A steering gear motor drives an upright shaft end to end through this piece. The lower shaft's step is the datum: its 14 mm end stands 24 mm above it, and the motor's 14 mm shaft comes down to 25 mm. Both have a 5 × 20 mm key that projects 2 mm. The motor's spigot closes the space above at 48 mm, and the housing round it has a 35 mm bore. The housing keeps both shafts in line. Torque is 20 N m, with 35 at stall, in both directions. There is one per cart, so 20 a year, and it must slide off when the motor is lifted.

The shafts are already held in line, so a rigid sleeve will do; a flexible coupling would only add play to the steering. It is turned from C45, with a 14 mm bore and one 5 mm keyway broached right through. The same keyway serves both shafts.

At stall the key pushes with 35 / 0.007 = 5000 N. On 15 × 2 mm of straight flank that is 167 MPa, which C45 bears. The outside is 28 mm, which leaves over 4 mm of wall beyond the keyway and 3.5 mm to the housing.

The length of 47.5 mm fills the space between step and spigot with 0.5 mm of play. No set screw is needed, and the sleeve lifts off once the motor is away. Zinc plating protects it.

CAD program (FreeCAD, mm):

```python
"""Coupling."""

import math
import FreeCAD as App
import Part
from FreeCAD import Vector

KEYWAY = {5: (3, 2.3), 6: (3.5, 2.8)}  # DIN 6885: depth in the shaft, in the hub
STUB_D = 14
COUPLING_D = 28
COUPLING_L = 47.5


def stepped(start, *steps, lead=0.5, bore=False):
    """A turned outline as (diameter, z), from (diameter, end) steps, with a lead-in at each outer corner."""
    corners, z = [], start
    for d, end in steps:
        corners += [(d, z), (d, end)]
        z = end
    way, points = -1 if bore else 1, []
    for i, (d, z) in enumerate(corners):
        beside = i + 1 if i % 2 else i - 1
        drop = (d - corners[beside][0]) * way if 0 <= beside < len(corners) else math.inf
        size = min(lead, drop / 4)
        corner = [(d - 2 * size * way, z), (d, z + size)] if i % 2 == 0 else [(d, z - size), (d - 2 * size * way, z)]
        if 0 < drop < 2:  # a small step is a ramp
            corner = [(d, z + 1 if i % 2 == 0 else z - 1)]
        points += corner if drop > 0 and lead else [(d, z)]
    return points


def half_section(outside, inside=None):
    """Half of a turned piece's section, to be revolved about z."""
    inside = inside or [(0, outside[0][1]), (0, outside[-1][1])]
    points = [Vector(d / 2, 0, z) for d, z in outside + inside[::-1]]
    return Part.Face(Part.makePolygon(points + points[:1]))


def keyway(width, bore):
    """The broached way for a DIN 6885 key, on the +x side of a bore."""
    return Part.makePlane(bore / 2 + KEYWAY[width][1], width, Vector(0, -width / 2, 0))


COUPLING = stepped(0, (COUPLING_D, COUPLING_L)), stepped(0, (STUB_D, COUPLING_L), lead=0.2, bore=True)

coupling = half_section(*COUPLING).revolve(Vector(0, 0, 0), Vector(0, 0, 1), 360)
coupling = coupling.cut(keyway(5, STUB_D).extrude(Vector(0, 0, COUPLING_L)))

result = coupling.removeSplitter()
Part.show(result)
```
